Two tension springs, one on each side of a robot's rod, need an anchor. They hook on brass spools that turn on this pin, and the pin passes through the rod's end fitting.

Measure from the rod's axis, which is the pin's middle. The fitting is Ø27 with a reamed 5 mm hole across it. On each side a spool with a plain bearing of 5.02 mm bore fills the space from 13.5 to 28.5 mm out, and its spring pulls at 21.5 mm with 59 N, both the same way. Standard retaining clips for a 3.2 mm groove must keep the spools on, and they must come off for service.

The spools rock with every pick. The hall is damp at times. We use 2,400 pins a year.

Plain bearings want a smooth, round, rust-free pin, so it is 303 stainless with both ends turned and the whole ground centreless. One diameter from end to end makes that grinding possible and lets the pin slide in from either side.

It measures Ø4.96, a slip fit of 0.04 mm in the hole; the spools and clips keep it in place. Bending where it leaves the fitting is 59 × 8 / 12 = 39 MPa, which is low.

The grooves are Ø3.2 and 0.7 mm wide and start 28.7 mm from the middle, so each spool keeps 0.2 mm of end play. The pin is 62 mm long, leaving 1.6 mm of metal outside each groove. The ends are chamfered 0.5 mm to enter the bearings.

CAD program (build123d, mm):

```python
"""Spring pin. A slip fit in the socket, kept by a spool and a clip at each end."""

from build123d import *

LEAD_IN = 0.5
SHANK_D = 27
PIN_D = 5
PIN_LENGTH = 62
PIN_PLAY = 0.04
CLIP_GROOVE = (3.2, 0.7)  # DIN 6799
SPOOL_LENGTH = 14.5
SPOOL_BUSH_FLANGE = (10, 0.5)
SPOOL_START = SHANK_D / 2 + SPOOL_BUSH_FLANGE[1]
CLIP_START = SPOOL_START + SPOOL_LENGTH + 0.2


def half_section(*corners):
    """A turned outline from (radius, z, corner radius) points, in the XZ plane."""
    with BuildSketch(Plane.XZ) as section:
        Polygon(*[c[:2] for c in corners], align=None)
        for c in corners:
            if len(c) > 2 and c[2]:
                fillet(section.vertices().sort_by_distance((c[0], c[1], 0))[0], c[2])
    return section.sketch


def turned_part(*corners):
    with BuildPart() as piece:
        revolve(half_section(*corners), Axis.Z)
    return piece.part


r, end, (groove, width) = (PIN_D - PIN_PLAY) / 2, PIN_LENGTH / 2, CLIP_GROOVE
half = [(r, CLIP_START), (groove / 2, CLIP_START), (groove / 2, CLIP_START + width), (r, CLIP_START + width), (r, end - LEAD_IN), (r - LEAD_IN, end), (0, end)]

result = turned_part(*[(x, -z) for x, z in half[::-1]], *half)
```
